This is the left side of a bench instrument's cabinet. It carries gas parts inside and a 3 kg source bay outside. Places are (y,z) in mm, from the cabinet's front and the bench.
- Edges: front sheet's inside y=1.5; sloping deck's underside (1.5,194.2) to (113.5,261.4); top cover's inner faces y=113.5 and z=359.5, with M3 screws 8 inward at z=269.5/326; rear y=364.5; foot z=17.
- Base and bay, M4: y=28/164.5/301, z=32.5. Rear panel and bay, M4: y=352.5, z=59/178/297. Their nuts sit in bent flanges.
- Manifold at 180 °C: M4 (198.5,297), (248.5,297). Heat may push it 0.9 mm toward the wall, as chamber, inlet and manifold grow. Its ports, hexagon 15.9, pass out at (177,297), (270,297), each held by three M4 on radius 18, one outermost in y.
- Flow controller, M4: y=215/232, z=141.5/221.5.
- Latch keeper, M4: (22.6,178.2), (33.9,159.4).
- 18 mm sockets (63.5,105), (101.5,105); 19×10 jacks above, z=130; USB (27.3,114); fan jack (352.5,235).
- 40 yearly.

Nearly everything on this wall is a hole in a known place, so a laser-cut sheet suits it: 1.5 mm DC01, bent, welded to front and deck, then powder coated.

Its outline steps up behind the deck. Along the step and the top I turn two flanges inward, 16 and 12 mm wide, flush with the cover's inner faces. The upright one holds M3 clinch nuts, so the cover is screwed on from outside. Slots at the flanges' ends let them bend without tearing the wall.

The port holes are 21 mm. A 15.9 mm hexagon measures 18.4 mm over its corners, and so passes from inside with 1.3 mm to spare. The port holders' screws get clinch nuts too.

M4 holes are 5 mm where the nut sits in another bent part and for the flow controller's four studs, and 4.5 mm for the manifold. The latch keeper's two are 4 mm, for studs pressed into this wall. Behind the manifold the sheet has no rib, so that it can bow when the heated parts push. Whether it gives enough for the 0.9 mm has to be tested.

CAD program (build123d, mm):

```python
"""Left wall."""

from math import cos, radians, sin, tan
from build123d import *

X, Y, Z = Vector(1, 0, 0), Vector(0, 1, 0), Vector(0, 0, 1)
CUT = Mode.SUBTRACT
CLEAR = {2.5: 2.9, 3: 3.4, 4: 4.5, 5: 5.5, 6: 6.6}
WIDE = {3: 3.8, 4: 5}  # clearance holes that meet their nut across a bend
CLINCH_HOLE = {3: 4.2, 4: 5.4, 6: 8.7}
SHEET, BEND = 1.5, 1.5
FOLD = SHEET + BEND
WIDTH = 276
DEPTH = 366
UNDERSIDE, FRONT_TOP, TOP = 17, 195, 361
SLOPE, TIER_Y, CORNER = 31, 112, 25
REAR = DEPTH - SHEET  # outside of the rear panel
DECK = Plane((0, 0, FRONT_TOP), X, (0, -sin(radians(SLOPE)), cos(radians(SLOPE))))
TIER_FOOT, TIER_FLANGE, TOP_FLANGE, TOP_FLANGE_END = 264.1, 16, 12, 349
COVER_SCREW_IN, COVER_SCREW_Z = 8, (269.5, 326)
TIER_SCREWS = [(x, z) for x in (COVER_SCREW_IN, WIDTH - COVER_SCREW_IN) for z in COVER_SCREW_Z] + [(WIDTH / 2, COVER_SCREW_Z[0])]
SILL_Z, LEFT_SILL_Y = 32.5, (28, 164.5, 301)
RIGHT_SILL_Y = (45, 173, 301)
POST_Y, POST_Z = 352.5, (59, 178, 297)
FAN_JACK = (POST_Y, 235)
KEEPER_AT = (23, -37)
KEEPER_HOLES = [(-12.3, -11), (-12.3, 11)]
SOCKET_Y = (101.5, 63.5)
SOCKET_Z = 105
SOCKET_BARREL = 18
SOCKET_HOLES = 20.5
JACK_Z, JACK_BODY = 130, (19, 10)
USB_AT, USB_MOUTH, USB_HOLES = (27.3, 114), (7, 14), 29
PLATE_CIRCLE = 18
PORT_HOLE = 21
AXIS_Y, PORT_Z, PORT_PITCH, MOUNT_PITCH = 223.5, 297, 93, 50
PORT_Y = (AXIS_Y - PORT_PITCH / 2, AXIS_Y + PORT_PITCH / 2)  # precursor, counter-reactant
MFC_STUD_Z, MFC_STUD_PITCH = 181.5, (17, 80)


def on(point, way, across=None):
    """A place whose z points along way."""
    across = across or (Y if abs(way.X) > 0.9 else X)
    return Plane(point, across - way * across.dot(way), way).location


def on_deck(at, high=0):
    return DECK.location * Pos(*at, high)


def under_deck(y):
    return FRONT_TOP - SHEET / cos(radians(SLOPE)) + y * tan(radians(SLOPE))


def corners(wide, high, centre=(0, 0)):
    return [(centre[0] + u * wide / 2, centre[1] + v * high / 2) for u in (-1, 1) for v in (-1, 1)]


def circle_of(count, radius, start=0, centre=(0, 0)):
    turns = [radians(start + 360 * k / count) for k in range(count)]
    return [(centre[0] + radius * cos(a), centre[1] + radius * sin(a)) for a in turns]


def at_x(x, places):
    return [Vector(x, y, z) for y, z in places]


def at_y(y, places):
    return [Vector(x, y, z) for x, z in places]


def outline(*points):
    """A polygon; a third number rounds that corner."""
    with BuildSketch() as sketch:
        Polygon(*[p[:2] for p in points], align=None)
        for u, v, radius in (p for p in points if len(p) == 3):
            fillet(sketch.vertices().sort_by_distance((u, v, 0))[0], radius)
    return sketch.sketch


def oblong(wide, high, radius=0, centre=(0, 0)):
    with BuildSketch() as sketch:
        with Locations(centre):
            RectangleRounded(wide, high, radius) if radius else Rectangle(wide, high)
    return sketch.sketch


def pad(sketch, start, end, plane=Plane.XY, mode=Mode.ADD):
    """Extrudes a sketch between two heights over a plane."""
    extrude(plane.offset(start) * sketch, end - start, dir=plane.z_dir, mode=mode)


def rod(points, way, d, length, mode=Mode.ADD):
    with Locations(*[on(p, way) for p in points]):
        Cylinder(d / 2, length, align=(Align.CENTER, Align.CENTER, Align.MIN), mode=mode)


def drill(points, way, d, depth=SHEET):
    rod(points, way, d, depth, CUT)


def fold(start, end, out, up, leg, angle=90, radius=BEND, mitre=(0, 0), corner=2, thick=SHEET):
    """Bends the edge start-end of a panel that runs toward out, round toward up, and adds a flat leg.
    The edge lies on the outside of the bend; mitre shortens the leg's far edge at each end."""
    start, along = Vector(start), Vector(end) - Vector(start)
    axis = Axis(start + up * (radius + thick), out.cross(up))
    edge_face = Plane(start, along, along.cross(up))
    revolve(edge_face * oblong(along.length, thick, centre=(along.length / 2, thick / 2)), axis, angle)
    if leg:
        c, s = cos(radians(angle)), sin(radians(angle))
        onward, inward = out * c + up * s, up * c - out * s
        face = Plane(axis.position - inward * (radius + thick / 2), along, along.cross(onward))
        rounding = (corner,) if corner else ()
        flat = outline((0, 0), (along.length, 0), (along.length - mitre[1], leg, *rounding), (mitre[0], leg, *rounding))
        pad(flat, -thick / 2, thick / 2, face)


KEEPER = Plane(on_deck((0, KEEPER_AT[0]), KEEPER_AT[1]).position, DECK.y_dir, -X)
KEEPER_STUDS = [tuple(KEEPER.from_local_coords(p))[1:] for p in KEEPER_HOLES]
PLATE_TURNS = (180, 0)
PLATE_SCREWS = [p for y, turn in zip(PORT_Y, PLATE_TURNS) for p in circle_of(3, PLATE_CIRCLE, turn, (y, PORT_Z))]
MOUNT_SCREWS = [(AXIS_Y + side * MOUNT_PITCH / 2, PORT_Z) for side in (-1, 1)]
MFC_STUDS = corners(*MFC_STUD_PITCH, (AXIS_Y, MFC_STUD_Z))
SOCKET_SCREWS = [p for y in SOCKET_Y for p in corners(SOCKET_HOLES, SOCKET_HOLES, (y, SOCKET_Z))]
USB_SCREWS = [(USB_AT[0], USB_AT[1] + side * USB_HOLES / 2) for side in (-1, 1)]
POSTS = [(POST_Y, z) for z in POST_Z]
LEFT_SILL, RIGHT_SILL = ([(y, SILL_Z) for y in row] for row in (LEFT_SILL_Y, RIGHT_SILL_Y))


def side_wall(x, inward, front):
    """The stepped side, with the two relieved flanges that carry the top cover."""
    top, tier = TOP - SHEET, TIER_Y + SHEET
    flange_y, flange_z = TIER_Y + CORNER + 1, TOP - CORNER - 1
    relief = FOLD + SHEET
    profile = outline(
        (front, UNDERSIDE), (REAR, UNDERSIDE), (REAR, top, 2), (TOP_FLANGE_END + SHEET, top),
        (TOP_FLANGE_END + SHEET, top - relief), (TOP_FLANGE_END, top - relief), (TOP_FLANGE_END, top - FOLD),
        (flange_y, top - FOLD), (flange_y, top - relief), (flange_y - SHEET, top - relief), (flange_y - SHEET, top - 0.3),
        (tier + 0.3, top - 0.3, 22.6), (tier + 0.3, flange_z + SHEET), (tier + relief, flange_z + SHEET),
        (tier + relief, flange_z), (tier + FOLD, flange_z), (tier + FOLD, TIER_FOOT), (tier + relief, TIER_FOOT, 1.2),
        (tier + relief, under_deck(tier), 1.2), (tier, under_deck(tier)), (front, under_deck(front)))
    pad(profile, x, x + inward.X * SHEET, Plane.YZ)
    fold((x, flange_y, top - FOLD), (x, TOP_FLANGE_END, top - FOLD), Z, inward, TOP_FLANGE - FOLD)
    fold((x, tier + FOLD, TIER_FOOT), (x, tier + FOLD, flange_z), -Y, inward, TIER_FLANGE - FOLD)


with BuildPart() as wall:
    side_wall(0, X, SHEET)
    drill(at_y(TIER_Y + SHEET, TIER_SCREWS[:2]), Y, CLINCH_HOLE[3])
    drill(at_x(0, LEFT_SILL + POSTS + MFC_STUDS), X, WIDE[4])
    drill(at_x(0, MOUNT_SCREWS), X, CLEAR[4])
    drill(at_x(0, PLATE_SCREWS), X, CLINCH_HOLE[4])
    drill(at_x(0, KEEPER_STUDS), X, 4)
    drill([(0, y, PORT_Z) for y in PORT_Y], X, PORT_HOLE)
    drill([(0, y, SOCKET_Z) for y in SOCKET_Y], X, SOCKET_BARREL + 0.5)
    drill(at_x(0, SOCKET_SCREWS + USB_SCREWS), X, CLEAR[2.5])
    drill(at_x(0, [FAN_JACK]), X, 8.2)
    for y in SOCKET_Y:
        pad(oblong(JACK_BODY[0] + 0.2, JACK_BODY[1] + 0.2, centre=(y, JACK_Z)), 0, SHEET, Plane.YZ, CUT)
    pad(oblong(*USB_MOUTH, centre=USB_AT), 0, SHEET, Plane.YZ, CUT)

result = wall.part
```
